The battery of a walking robot hangs under its belly, and this part holds it there.

- Pack: 106 × 70 × 20 mm, 380 g, soft-cased, lying on a 1.5 mm rubber sheet. It may swell upward.
- Datum: the pack's centre. Four posts, 7 mm across flats, come down at (−17, ±42) and (28, ±42). Their 12 mm sleeves guard the pack's long sides; nothing yet holds its ends.
- Foam 4 mm thick goes between the pack's ends and whatever holds them.
- Rubber feet, 15 mm across with M4 studs, screw up into the posts by hand and clamp the part. When power fails, the robot lands on them: 51 N at rest, shared by four.
- The robot may be stood on end, so the pack's 3.7 N can act lengthwise.
- Five a year, used indoors.

Only the pack's ends need holding, so the tray is a flat floor with one tab bent up at each end. It is laser-cut from 2 mm 5052-H32, which takes a 2 mm bend radius without cracking.

The tabs stand 112 mm apart. That leaves 3 mm at each end of the pack, and the 4 mm foam fills it under slight pressure. Each tab is 30 mm wide and 13 mm high. The pack's 3.7 N at 10 mm up bends it with 37 N mm, about 2 MPa.

The floor is 100 mm wide, so that the 15 mm feet, centred 42 mm out, bear on metal all round. Their force goes through the sheet into the posts and does not bend the tray. The floor stops 3 mm short of the bend lines, which keeps the bends clear of its corners. Three slots, 34 × 12 mm, lighten it.

The model, in build123d:

```python
"""Battery tray."""

from build123d import *

SHEET = 2
BEND_R = 2
CLEAR_M4 = 4.5
BATTERY, BATTERY_X = (106, 70, 20), -18
TRAY_W, TRAY_TAB, TRAY_PLAY = 100, (30, 13), 3
TRAY_POSTS = [(x, y) for x in (-35, 10) for y in (-42, 42)]
CUT = Mode.SUBTRACT

inside = BATTERY[0] + 2 * TRAY_PLAY
with BuildPart() as tray:
    with BuildSketch(Plane.XZ) as section:
        Rectangle(inside + 2 * SHEET, TRAY_TAB[1], align=(Align.CENTER, Align.MIN))
        fillet(section.vertices().group_by(Axis.Y)[0], BEND_R + SHEET)
        with Locations((0, SHEET)):
            RectangleRounded(inside, 2 * TRAY_TAB[1], BEND_R, align=(Align.CENTER, Align.MIN), mode=CUT)
    extrude(amount=TRAY_TAB[0] / 2, both=True)
    with BuildSketch():
        RectangleRounded(inside - 2 * BEND_R - 6, TRAY_W, 8)
    extrude(amount=SHEET)
    with BuildSketch():
        with GridLocations(26, 0, 3, 1):
            SlotOverall(34, 12, rotation=90)
        with Locations(*[(x - BATTERY_X, y) for x, y in TRAY_POSTS]):
            Circle(CLEAR_M4 / 2)
    extrude(amount=SHEET, mode=CUT)

result = tray.part
```
